Pupils who change cells in a robot's battery box must not get at the switch and fuse wiring beside them. This part closes that bay for good; 20,000 are needed a year. Measured from the middle of the box's foot edge, the bay lies between side walls at x ±23.2, a partition from y 59.3 to 60.5 and a head wall at y 73.7. The partition's top is at z 11.9, level with two 3.6 mm posts at (-21.7, 66) and (21.7, 71.5). A screw boss of 4.6 mm rises past this level at (0, 62.5). The switch's two corner posts, near (-14, 68) and (-3, 68), and a ledge 0.8 mm deep on the head wall, from x 14 to the side wall, end at this level too. Partition, posts and boss are measured at the tray's floor; their draft of 0.6° leaves them 0.2 mm thinner at z 11.9. The polycarbonate lid's inside is at z 16.2. Only finger pressure acts on the part, indoors.

All the supports lie at one level, so a flat plate is enough. It is die-cut from 1 mm polycarbonate sheet, stiff enough for a finger and the same plastic as the lid, and is glued down on the partition and the posts. It leaves 3.3 mm free under the lid.

The plate is 46.1 mm wide and 14.25 mm deep, which leaves 0.15 mm to the side and head walls. It reaches to the near side of the partition, so the whole width of the partition's top, 1.0 mm, carries glue.

The screw boss needs a way through. A closed hole would leave a strip only 0.8 mm wide in front of it, which would break in cutting or handling. I therefore open it into a notch 4.8 mm wide, with 0.2 mm round the boss and a rounded end. The outer corners have 0.5 mm radii.

The part in CadQuery (millimetres):

```python
"""Bay cover. x and y are measured as in the box; z 0 is the cover's underside, at z 11.9 in the box."""

import cadquery as cq

BOX_W = 49
BOX_L = 75
BOX_WALL = 1.3
PARTITION_Y = 59.3
LID_SCREW_Y = 62.5
LID_BOSS_D = 4.6
COVER_T = 1

BOX_IN = BOX_W / 2 - BOX_WALL


def bay_cover_outline():
    """It fits inside the walls, and is notched round the screw boss."""
    x, top, r = BOX_IN - 0.15, BOX_L - BOX_WALL - 0.15, LID_BOSS_D / 2 + 0.1
    return [(-x, PARTITION_Y), (-r, PARTITION_Y), (-r, LID_SCREW_Y + r), (r, LID_SCREW_Y + r), (r, PARTITION_Y),
            (x, PARTITION_Y), (x, top), (-x, top)]


def make_bay_cover():
    return (
        cq.Workplane("XY")
        .polyline(bay_cover_outline())
        .close()
        .extrude(COVER_T)
        # the notch's inner corners
        .edges("|Z and (not (<Y or >Y))")
        .fillet(LID_BOSS_D / 2)
        # all the other corners
        .edges("|Z and (<Y or >Y)")
        .fillet(0.5)
    )


result = make_bay_cover()
```
